In a motorised pipette, this screw turns the motor's rotation into the piston's stroke. The rotor is the nut, threaded M2 × 0.25 and greased. The screw carries a plastic slider, 7.6 × 8 mm and 4 high, which runs between two walls and keeps it from turning.

With the slider at its upper stop, measure upward from the slider's top face. The rotor's thread runs from 0.7 to 8.2 mm. The centre of a light beam crosses the axis at 26.7, and the screw's end must break it shortly before the slider reaches the stop. From there the screw travels 17 mm down, and the nut must stay fully engaged.

The working load is 3.1 N. If the slider runs into a stop at working speed, the motor can push with 11.5 N and twist with 1.7 N mm. The drive sits inside the handle and never gets wet. Yearly need: 20,000.

The slider has to hold this screw against both thrust and twist, so the lower end is a hexagon, 2.8 mm across flats and 1.4 high, and the slider is moulded round it. The flats take the motor's torque. At the upper stop the hexagon's top face pulls on the plastic: 11.5 / 4.2 mm² = 2.7 MPa.

Above the hexagon comes a plain Ø1.8 neck, 1.5 mm long. It ends 0.2 mm above the slider, so the mould closes on a smooth shank instead of a thread.

The screw rises 28 mm above the slider. At the upper stop its end is 1.3 mm past the beam's centre, which gives the homing signal before contact. After 17 mm of travel it still stands 2.8 mm above the nut's thread.

At 20,000 a year it is made from 304 stainless wire: the hexagon is headed in one blow, the thread is rolled, and the part is passivated.

CAD program (CadQuery, mm):

```python
"""Lead screw. Z = 0 is the hexagon's top face, 1.3 mm below the slider's top face."""

import math

import cadquery as cq

LEAD_SCREW_D, LEAD_SCREW_L, HEX_AF, HEX_H, NECK_D, NECK_L = 2, 29.3, 2.8, 1.4, 1.8, 1.5

hex_r = HEX_AF / 2 / math.cos(math.radians(30))
hex_points = [
    (hex_r * math.cos(math.radians(a)), hex_r * math.sin(math.radians(a)))
    for a in range(0, 360, 60)
]

result = (
    cq.Workplane("XY")
    .polyline(hex_points)
    .close()
    .extrude(-HEX_H)
    .faces(">Z")
    .workplane()
    .circle(NECK_D / 2)
    .extrude(NECK_L)
    .faces(">Z")
    .workplane()
    .circle(LEAD_SCREW_D / 2)
    .extrude(LEAD_SCREW_L - NECK_L)
)
```
